Four propellers lift a 120 g toy quadcopter. This one turns anticlockwise, seen from above. Heights z are in mm from the floor, radii from the rotor's axis.
- Lift: 0.29 N at 3,250 rpm in hover, 0.5 N at 4,250 rpm for 6.5 mN m
- Shaft: steel, Ø1.96, top at z=44; a flat 0.7 from the axis over the top 4.5; a Ø1.1 hole at z=42.5, square to the flat, for a 1 x 5 tapping screw
- Bearing below ends at z=32.7, the body at z=32.5
- Guard begins at radius 80.7; the next rotor's axis is 159 away, with an equal shaft and this propeller's mirror image, which turns clockwise
- It will hit walls and furniture, and parents change it at home
- 200,000 a year

A blade that strikes furniture should bend, not snap, so the material is polypropylene. It is moulded, with side cores for the cross hole.

Two blades of 75 mm radius use the room: 5.7 mm to the guard and 9 mm to the next propeller's tips. The chord runs from 22 mm near the root to about 14 mm near the tip. The blade slopes 0.33 at the root and 0.30 at the tip, with its leading edge high for anticlockwise lift. It is 1 mm thick in the middle and 0.6 to 0.7 mm at the edges.

The hub is 5.5 mm across and covers 10.8 mm of shaft. It starts at z=33.2, half a millimetre above the bearing. Its bore has a flat to take the torque and a floor that stops on the shaft's end. Together they line up the cross holes, so the screw finds its way at home. The screw bites in both walls of the hub and pins the shaft between them.

The clockwise propeller has the same hub and fits this shaft too, but here it would push down and tip the toy over at take-off. Without a mark, only the slope of the blades tells the two apart, so each blade has a raised A on top near the root, 3 mm high and 0.2 mm proud. The clockwise propeller's designer is asked for a B of the same size in the same place. Parents then fit the letter that they took off.

The part in build123d (millimetres):

```python
"""Propeller CCW."""

import math
from build123d import *

DRAFT = 0.6
SEAT, CRUSH_RIB = 2.8, 0.6  # twice the length of the bore without draft; width of the ribs that carry it on
SHAFT_D = 1.96
SHAFT_TOP = 44
FLAT_Y, FLAT_L = 0.7, 4.5  # the flat that drives the propeller and turns its cross hole to the shaft's
PROP_R, HUB_D, HUB_Z, HUB_NECK, HUB_TOP, HUB_DIMPLE = 75, 5.5, 33.2, 49, 52.5, 3.2
HUB_BORE, HUB_CORE, HUB_PIP = 2, 1.2, 1.1  # the pip in the dimple is the gate
BLADE_Z, BLADE_DROOP, ROOT_SLOPE, TIP_SLOPE, ROOT_TWIST, CAMBER = 50, 1.3, 0.33, 0.3, 5, 0.009
BLADE_T, BLADE_EDGE, BLADE_STATIONS = 1, 0.55, range(0, 81, 5)
BLADE_ROOT, BLADE_NECK, BLADE_HEEL, BLADE_SHOULDER, TIP_BACK, TIP_FRONT, TIP_ROUND = 4.6, (6, -5.8), (17, -15.2), (15, 7), -6.5, 7.2, 6
CROSS_Z = SHAFT_TOP - 1.5
CROSS_SEAT = 2.4
CROSS_D = 1
CROSS_PILOT = 0.8
LETTER_X, LETTER_Y, LETTER_RISE = 14, -3, 0.2  # middle of the A that tells this propeller from the clockwise one, and how far it stands proud
UP = (Align.CENTER, Align.CENTER, Align.MIN)
DOWN = (Align.CENTER, Align.CENTER, Align.MAX)
LEAN = math.tan(math.radians(DRAFT))


def post(d, root, tip):
    """A round boss or core pin with draft, d across at its tip."""
    return Solid.make_cone(d / 2, d / 2 + LEAN * abs(tip - root), abs(tip - root), Plane((0, 0, tip), z_dir=(0, 0, root - tip)))


def ribbed_seat(d, mouth, floor, seat=SEAT / 2):
    """A deep bore with a close sliding fit: straight at its floor, with draft beyond that, where four straight ribs keep its size. It has a lead-in."""
    depth, plane = abs(mouth - floor), Plane((0, 0, floor), z_dir=(0, 0, mouth - floor))
    with BuildPart() as bore:
        with Locations(plane.offset(seat)):
            Cone(d / 2 + 0.05, d / 2 + 0.05 + LEAN * (depth - seat), depth - seat, align=UP)
        with PolarLocations(0, 2, 45, 180):
            Box(2 * d, CRUSH_RIB, 2 * max(mouth, floor), align=UP, mode=Mode.SUBTRACT)
        with Locations(plane):
            Cylinder(d / 2, depth, align=UP)
        with Locations(plane.offset(depth)):
            Cone(d / 2 - 0.1, d / 2 + 0.35, 0.5, align=DOWN)
    return bore.part


def blade_z(x, y):
    """Height of the blade's camber surface: x along the blade, y toward its leading edge."""
    out = x / PROP_R
    return BLADE_Z - BLADE_DROOP * out + (ROOT_SLOPE + (TIP_SLOPE - ROOT_SLOPE) * out) * math.tanh(x / ROOT_TWIST) * y - CAMBER * y * y


def hub_bore():
    """The D-shaped seat of the 2 mm shaft. Its floor stops on the shaft's end, with the cross holes in line."""
    seat, flat, start = ribbed_seat(HUB_BORE, HUB_Z, SHAFT_TOP), FLAT_Y + (HUB_BORE - SHAFT_D) / 2, SHAFT_TOP - FLAT_L + 0.5
    with BuildPart() as bore:
        add(seat)
        with BuildSketch(Plane.YZ):
            Polygon((flat, SHAFT_TOP), (flat, start + 1), (HUB_BORE / 2 + 0.2, start), (HUB_BORE, start), (HUB_BORE, SHAFT_TOP), align=None)
        extrude(amount=HUB_BORE, both=True, mode=Mode.SUBTRACT)
    return bore.part


hand = 1

with BuildPart() as blade:
    for x in BLADE_STATIONS:
        back, front = BLADE_HEEL[1] - 2.4 + 0.12 * x, TIP_FRONT + 0.8
        chord = ((back, BLADE_EDGE), ((back + front) / 2, BLADE_T), (front, BLADE_EDGE))
        with BuildSketch(Plane.YZ.offset(x)):
            with BuildLine():
                upper, lower = (Spline(*[(y, blade_z(x, y) + side * t / 2) for y, t in chord]) for side in (1, -1))
                Line(upper @ 0, lower @ 0)
                Line(upper @ 1, lower @ 1)
            make_face()
    loft()
    with BuildSketch() as plan:
        Polygon((0, -BLADE_ROOT), BLADE_NECK, BLADE_HEEL, (PROP_R, TIP_BACK), (PROP_R, TIP_FRONT), BLADE_SHOULDER, (0, BLADE_ROOT), align=None)
        fillet(plan.vertices().sort_by(Axis.X)[-2:], TIP_ROUND)
        for corner, radius in ((BLADE_SHOULDER, 40), (BLADE_NECK, 5), (BLADE_HEEL, 2)):
            fillet(plan.vertices().sort_by_distance(corner)[0], radius)
    extrude(amount=2 * HUB_TOP, mode=Mode.INTERSECT)
with BuildPart() as letter:  # follows the blade's top; its sides are upright, so that it leaves the mould
    with Locations((0, 0, LETTER_RISE)):
        add(blade.part)
    with BuildSketch():
        with Locations((LETTER_X, LETTER_Y)):
            Polygon((-1.5, -1.5), (1.5, -1.5), (0.3, 1.5), (-0.3, 1.5), align=None)
            Polygon((-0.9, -1.5), (0.9, -1.5), (0.66, -0.9), (-0.66, -0.9), align=None, mode=Mode.SUBTRACT)
            Polygon((-0.46, -0.4), (0.46, -0.4), (0, 0.75), align=None, mode=Mode.SUBTRACT)
    extrude(amount=2 * HUB_TOP, mode=Mode.INTERSECT)
bore = hub_bore()
with BuildPart() as prop:
    with BuildSketch(Plane.XZ) as hub:
        Polygon((0, HUB_Z), (HUB_D / 2 - LEAN * (HUB_NECK - HUB_Z), HUB_Z), (HUB_D / 2, HUB_NECK), (HUB_D / 2, BLADE_Z + 0.8), (HUB_D / 2 - 0.1, HUB_TOP), (HUB_DIMPLE / 2, HUB_TOP),
                (HUB_DIMPLE / 2 - 0.3, HUB_TOP - 0.4), (HUB_PIP / 2 + 0.1, HUB_TOP - 0.4), (HUB_PIP / 2, HUB_TOP), (0, HUB_TOP), align=None)
        fillet(hub.vertices().sort_by_distance((HUB_D / 2, HUB_TOP))[0], 0.9)
    revolve(axis=Axis.Z)
    with PolarLocations(0, 2):
        add(blade.part if hand > 0 else mirror(blade.part, Plane.XZ, mode=Mode.PRIVATE))
        add(letter.part)
    add(bore, mode=Mode.SUBTRACT)
    add(post(HUB_CORE - 0.1, SHAFT_TOP, HUB_TOP - 2.5), mode=Mode.SUBTRACT)
    with Locations(Location((0, 0, CROSS_Z), (90, 0, 0))):  # the cross screw pins the shaft and bites in both walls
        with Locations((0, 0, CROSS_SEAT)):
            Cylinder(CROSS_D + 0.1, 1, align=UP, mode=Mode.SUBTRACT)
        Cylinder(CROSS_PILOT / 2, 2 * HUB_D, mode=Mode.SUBTRACT)

result = prop.part
```
